Two of these per robot, 200 a year, form the outer stages of a telescopic lift: one stands on a turning plate, the other hangs inverted from the head, facing it round a 102 mm square mast, and each takes 400 Nm of tipping. From the bolted end (z 0) and the lift's axis, the plates have M8 screws at (±83, 19) and (±82, 65) and 4 mm dowels at (±88, 42); rail carriages, 76 x 44 mm, have their backs at x ±81, y 32, z 576 and 760, with M5 screws 32 x 36 apart and 0.5 mm for a shim. Chain fittings need M8 threads in the sides at y 28, z 668 and y 42, z 658 and 678, and a switch M4 at y 48, z 760; cables pass the back at z 9 and 124, with M4 clamps and a terminal block on it, a 15 mm energy chain runs behind the square mast, sheaves start at x ±100, and covers leave y 80, but only 79 in the square mast's lid, through which the hanging mast slides, and 78 at the tips of the lower cover's screws.

Both places need the same guide faces, so one piece carries the holes for both and serves upright or inverted. A long constant section with thick and thin walls suits an extrusion, here 6063-T6, sawn to 808 mm.

The section is a channel, 190 mm wide and 67 deep. That stays 5 mm inside the sheaves and 3 inside the covers, with 2 left in the lid and 1 at the screws' tips. Its web is 7 mm thick and leaves 19 mm behind the square mast for the energy chain. The flanges thicken to 24 mm at their tips and to 21 in the rear corners, where the M8 end screws need metal.

An extrusion is not straight enough for rails. The carriages' seats are therefore milled over the last 282 mm, in one set-up with the foot, to 81.5 mm from the axis. A measured shim then fills the gap. The tipping moment gives 400 Nm / 0.184 m / 2 = 1.1 kN on each carriage, which 13.5 mm of flange carries.

The model, in build123d:

```python
"""Channel mast. One extrusion serves twice: upright on the turret, and upside down under the head. Its foot and the carriages' seats are milled in one set-up."""

from build123d import *

CLEARANCE = {2.5: 2.9, 3: 3.4, 4: 4.5, 5: 5.5, 6: 6.6, 8: 9}
DOWEL = 4
DOWEL_LENGTH = 8
BOX_EAR = 12
BOXES = {  # length, width, height
    "Wheel drive": (130, 100, 42), "Vision computer": (104, 104, 68), "Safety controller": (46, 90, 66), "Network switch": (46, 70, 36),
    "Converter": (46, 96, 32), "Contactor": (44, 44, 62), "Inertial unit": (26, 26, 14), "Brake resistor": (24, 110, 24), "Lift drive": (44, 28, 84),
    "Precharge relay": (46, 26, 24), "Radio stop receiver": (46, 36, 18), "Terminal block": (84, 44, 28)}
SHIM_T = 0.5
MAST_LENGTH, MAST_INNER, MAST_FLANGE, MAST_TIP, MAST_BACK, MAST_WEB = 808, 81, 14, 10, 77, 7
MAST_LIP, MAST_CORNER, MAST_BOSS, MAST_STOCK, MAST_SEAT, SEAT_RADIUS = (71, 28), (84, 62), (74, 60), 1, (282, 56), 10  # the seat's length and its reach in y
MAST_CABLE_HOLE, LOW_CABLES = 10, [(k * 12.4, 9) for k in range(-1, 4)]  # x and z of the cables through the web: three from the base, then the lift drive's two
SLANT_HOLE = 16
HIGH_CABLES = [(k * 19, 124) for k in (-1, 0, 1)]
TERMINALS_Z = 78
MAST_SCREWS, MAST_DOWELS = [(side * x, y) for side in (1, -1) for x, y in ((83, 19), (82, 65))], [(88, 42), (-88, 42)]
RAIL_Y = 32
BLOCK_HOLES = (32, 36)
BLOCK_AT = (48, 232)
SHEAVE_TREAD = 48
ANCHOR_AT = 140
CHAIN_HEIGHT = 7.7
SHEAVE_R = (SHEAVE_TREAD + CHAIN_HEIGHT) / 2  # to the chain's pins
ADJUSTER_SCREWS = [(42, -10), (42, 10)]
SLACK_AT = (48, 760)
LOOP_END = 590
RISER_X = 58.5
CLIP_EAR = 20
CLIP_Z = (200, 400)
LOOP_EARS = [(0, 21), (0, -21)]


def corners(x, y):
    return [(x, y), (-x, y), (-x, -y), (x, -y)]


def rods(points, d, start, end, at=Plane.XY, mode=Mode.ADD):
    with BuildSketch(at.offset(start)) as circles:
        with Locations(*points):
            Circle(d / 2)
    extrude(circles.sketch, end - start, dir=at.z_dir, mode=mode)


def holes(points, d, start, end, at=Plane.XY):
    rods(points, d, start, end, at, Mode.SUBTRACT)


def pad(length, width, start, end, centre=(0, 0), r=0, at=Plane.XY, mode=Mode.ADD):
    """A rectangle with corners of radius r, extruded; r of half its smaller side makes it a slot."""
    with BuildSketch(at.offset(start)) as shape:
        with Locations(centre):
            if r >= min(length, width) / 2:
                SlotOverall(max(length, width), min(length, width), rotation=90 * (width > length))
            elif r:
                RectangleRounded(length, width, r)
            else:
                Rectangle(length, width)
    extrude(shape.sketch, end - start, dir=at.z_dir, mode=mode)


CUT = Mode.SUBTRACT
FAR = 1000
FRONT = Plane.XZ  # x and z, with its normal toward -y


def box_holes(name, centre=(0, 0)):
    length, width, _ = BOXES[name]
    x, y = (length + BOX_EAR) / 2, width / 2 - 10
    return [(centre[0] + u, centre[1] + v) for u, v in (corners(x, y) if width > 80 else [(x, 0), (-x, 0)])]


BLOCK_SCREWS = [(RAIL_Y + y, MAST_LENGTH - at + z) for at in BLOCK_AT for y, z in corners(BLOCK_HOLES[0] / 2, BLOCK_HOLES[1] / 2)]
ANCHOR_POINT = (SHEAVE_R, MAST_LENGTH - ANCHOR_AT)
MAST_OUTER = MAST_INNER + MAST_FLANGE
MAST_HALF = [(MAST_BOSS[0], MAST_BACK - MAST_WEB), MAST_BOSS, (MAST_INNER - MAST_STOCK, MAST_BOSS[1] - 6), (MAST_INNER - MAST_STOCK, MAST_LIP[1] + 6), MAST_LIP, (MAST_LIP[0], MAST_TIP),
             (MAST_OUTER, MAST_TIP), (MAST_OUTER, MAST_CORNER[1]), (MAST_CORNER[0], MAST_BACK)]
MAST_SECTION = MAST_HALF + [(-x, y) for x, y in reversed(MAST_HALF)]

with BuildPart() as mast:
    with BuildSketch() as section:
        Polygon(*MAST_SECTION, align=None)
        fillet(section.vertices(), 2)
    extrude(amount=MAST_LENGTH)
    pad(2 * (MAST_INNER + SHIM_T), 2 * MAST_SEAT[0], -MAST_SEAT[1], 0, (0, MAST_LENGTH), SEAT_RADIUS, FRONT, CUT)
    holes(MAST_SCREWS, 8, 0, 22)
    holes(MAST_DOWELS, DOWEL, 0, DOWEL_LENGTH / 2)
    holes(BLOCK_SCREWS, CLEARANCE[5], -FAR, FAR, Plane.YZ)
    holes([ANCHOR_POINT, *((y, ANCHOR_POINT[1] + z) for y, z in ADJUSTER_SCREWS)], 8, -FAR, FAR, Plane.YZ)
    holes([SLACK_AT], 4, -FAR, FAR, Plane.YZ)
    holes(LOW_CABLES, MAST_CABLE_HOLE, -FAR, 0, FRONT)
    holes(HIGH_CABLES, SLANT_HOLE, -FAR, 0, FRONT)
    holes(box_holes("Terminal block", (0, TERMINALS_Z)), 4, -FAR, 0, FRONT)
    holes([(x - CLIP_EAR, z) for x in (0, RISER_X) for z in CLIP_Z] + [(x, LOOP_END + z) for z, x in LOOP_EARS], 4, -FAR, 0, FRONT)

result = mast.part
```
